This is the carrier that holds one drive in a server's hot-swap bay. Datum: the bay's middle, the unit's front face and its underside.

The bay's walls stand at ±52.55 mm. The carrier slides on ribs 1.8 mm up, stops against a wall 169 mm back and must pass under lances whose lower edges are 17 mm up. The roof is at 29.7 mm.

A 3.5-inch drive (101.6 x 147 x 26.1 mm, 0.62 kg) ends 167.95 mm back. Its 6-32 side holes are 28.5 and 130.1 mm from that end, 6.35 mm above its underside. A 2.5-inch drive takes M3 screws from below at x = -15.0 and 46.7, 77.35 and 153.95 mm back. A moulded front takes 3 mm screws from below at x = -28 and 16, 11.2 mm back, and through both sides 17.9 mm back, 9.45 mm up.

Screw heads may not drag. Users insert it by hand, often askew. Plugging takes 50 N. 60,000 a year.

At 60,000 a year a progressive die pays, and 0.8 mm galvanised steel needs no finishing afterwards.

The pan is 104.4 mm wide, which leaves 0.35 mm a side in the bay. Its walls end 16.5 mm up, 0.5 mm under the lances. Every screw sits in a dimple 0.5 mm high, countersunk so that the head lies flush outside. Between the side dimples there are 101.8 mm, so the drive drops in with 0.1 mm a side.

Stacked up, the floor and its dimples put the drive's underside at 3.1 mm and its lid at 29.2, 0.5 mm below the roof.

The side walls stop 158 mm back. Behind them the floor narrows by 2.5 mm a side over the last 6 mm, which steers a crooked tray into the bay; its rear edge is the stop. Four 20 x 48 mm windows open the floor.

CAD program (CadQuery, mm):

```python
"""Tray pan."""

import cadquery as cq

T = 1  # chassis sheet
CLINCH_NUT = (6.3, 1.5)
CSK_D = 5.6
RUNNER_H = 0.8
DECK = T + RUNNER_H
CAGE_Y = 169
KEY = (6, 8)
KEY_Z = 20
TRAY_T, TRAY_HALF, TRAY_Y, TRAY_TOP = 0.8, 52.2, (6.5, CAGE_Y), KEY_Z - KEY[0] / 2 - 0.5  # its walls run under the lances
TRAY_DIMPLE_H = 0.5
PLANE_Y = CAGE_Y + T + CLINCH_NUT[1]
DRIVE_END = PLANE_Y - 3.55
DRIVE_Z = DECK + TRAY_T + TRAY_DIMPLE_H
DRIVE_SCREW_Y = (DRIVE_END - 28.5, DRIVE_END - 130.1)
DRIVE_SCREW_Z = DRIVE_Z + 6.35
SMALL_DRIVE = [(15.88 + s * 30.86, DRIVE_END - y) for s in (-1, 1) for y in (14, 90.6)]  # SFF-8201, 2.5 inch
BLOCK_SCREWS, SIDE_SCREW = [(-28, 11.2), (16, 11.2)], (17.9, DRIVE_SCREW_Z)  # from below and from both sides
PAN_WALL_Y = (13.5, 158)
PAN_LEAD = (2.5, 6)
UP = (0, 0, 1)
SIDES = (-1, 1)


def facing(way, *points):
    return [cq.Plane(origin=point, normal=way) for point in points]


def on_walls(x, points, way=1):
    """Places on both side walls that face outward (way 1) or inward (-1)."""
    return [cq.Plane(origin=(s * x, y, z), normal=(s * way, 0, 0)) for s in SIDES for y, z in points]


TRAY_DIMPLES = facing(UP, *((x, y, DECK + TRAY_T) for x, y in BLOCK_SCREWS + SMALL_DRIVE)) + on_walls(TRAY_HALF - TRAY_T, [SIDE_SCREW], -1)
DRIVE_DIMPLES = on_walls(TRAY_HALF - TRAY_T, [(y, DRIVE_SCREW_Z) for y in DRIVE_SCREW_Y], -1)
UNC6_HEAD, UNC6_HOLE, TRAY_HOLE = 6, 3.8, 3.4  # seats of countersunk 6-32 and M3 drive screws


def turned(points):
    """Solid of revolution about Z from (radius, z) points."""
    return cq.Workplane("XZ").polyline(points).close().revolve(360, (0, 0), (0, 1), clean=False).val()


def screw_seats(body, places, head, hole):
    """Countersunk dimples of the tray, in which a head lies flush."""
    h, t = TRAY_DIMPLE_H, TRAY_T
    r, bore = head / 2 - h, hole / 2
    boss = turned([(0, 0), (r + h, 0), (r, h), (0, h)])
    recess = turned([(0, -t), (r + h, -t), (r, h - t), (bore, h - t + r - bore), (bore, h), (0, h)])
    for place in places:
        body = body.union(boss.moved(place.location), clean=False).cut(recess.moved(place.location), clean=False)
    return body


(front, rear), (start, end), flat = TRAY_Y, PAN_WALL_Y, TRAY_HALF - 2 * TRAY_T
# Behind the walls the floor tapers, to steer the tray into its bay
side = [(flat, front), (flat, end + 1.2), (TRAY_HALF, end + 1.2), (TRAY_HALF, rear - PAN_LEAD[1]), (TRAY_HALF - PAN_LEAD[0], rear)]

inside = (
    cq.Workplane("XY", origin=(0, start, DECK + TRAY_T))
    .box(2 * (TRAY_HALF - TRAY_T), end - start, TRAY_TOP - DECK - TRAY_T, centered=(True, False, False))
    .edges("|Y and <Z")
    .fillet(TRAY_T)
)
pan = (
    cq.Workplane("XY", origin=(0, start, DECK))
    .box(2 * TRAY_HALF, end - start, TRAY_TOP - DECK, centered=(True, False, False))
    .edges("|Y and <Z")
    .fillet(2 * TRAY_T)
    .cut(inside)
    .edges("|X and >Z")
    .chamfer(2)
)

floor = (
    cq.Workplane("XY", origin=(0, 0, DECK))
    .polyline(side + [(-a, b) for a, b in reversed(side)])
    .close()
    .extrude(TRAY_T)
    .edges("|Z and <Y")
    .fillet(2)
)
windows = (
    cq.Workplane("XY", origin=(0, 0, DECK))
    .pushPoints([(a, y) for a in (-30, 16) for y in (46, 116)])
    .rect(20, 48)
    .extrude(TRAY_T)
    .edges("|Z")
    .fillet(4)
)
pan = pan.union(floor).cut(windows)
pan = screw_seats(pan, TRAY_DIMPLES, CSK_D, TRAY_HOLE)
pan = screw_seats(pan, DRIVE_DIMPLES, UNC6_HEAD, UNC6_HOLE)

result = pan
```
